At the front of a battery cradle, a plate is drawn against three steel frames by six M8 × 30 screws. We need the threaded piece that closes each frame's end and is also the plate's stop.

One design has to fit all three frames. Inside, each is 195 mm high, with bends of 3 mm inner radius. The middle frame is a closed box 24 mm wide inside; the outer two are channels, 27 mm from the back to the open edge. The frames' sheet ends 4 mm behind the stop face. The screws lie 12 mm from the frame's back, 60 mm above and below mid-height, and need free passage behind.

The screws are tightened to 24 N m, about 24 / (0.2 × 0.008) = 15,000 N each. When they start to pull, the plate may still be 13 mm off its stop; washer and plate take 9.6 mm of their length. 3,000 a year.

A flat bar of 23.5 × 194.5 × 8 mm fits the box frame and also the two channels, where it leaves 3.25 mm of flange beyond it for the weld. Its 3 mm corners follow the frames' bends. At the frames' full 24 × 195 mm it would have no play, and a frame that is folded 0.3 mm tight wouldn't take it. So the bar is 0.5 mm smaller each way, with the holes on its middle line; the weld bridges the 0.25 mm that this leaves a side.

The 8 mm thickness does two jobs:

- **Thread.** At 15,000 N the shear on the thread is about 15,000 / (π × 8 × 8) = 75 MPa, well within what S355 bears. With the plate 13 mm away, the screws reach 30 − 9.6 − 13 = 7.4 mm into the bar, so they grip nearly its full depth from the first turn of pulling.
- **Weld.** Half of the thickness sits inside the frame and half stands out. The 4 mm step takes a weld round the bar and keeps the frame's edge behind the stop face.

Both M8 threads go right through, so the screws can run on behind. The bar is laser cut, then drilled and tapped in a jig before welding. The threads are masked when the case is coated.

The part in CadQuery (millimetres):

```python
"""Nut bar. Closes a frame's front end, and is the compression plate's stop."""

import cadquery as cq

FRAME_H, FRAME_W, FRAME_T = 201, 30, 3
PLATE_T = 8
PRESS_PITCH = 120
NUT_BAR_PLAY = 0.5  # each way, both sides together: a frame may be folded 0.3 tight
NUT_BAR = (FRAME_W - 2 * FRAME_T - NUT_BAR_PLAY, FRAME_H - 2 * FRAME_T - NUT_BAR_PLAY, PLATE_T)


result = (
    cq.Workplane("XY")
    .box(*NUT_BAR, centered=(True, True, False))
    .edges("|Z")
    .fillet(FRAME_T)
    .faces(">Z")
    .workplane(origin=(0, 0, 0))
    .pushPoints([(0, -PRESS_PITCH / 2), (0, PRESS_PITCH / 2)])
    .hole(8)  # tapped M8
)
```
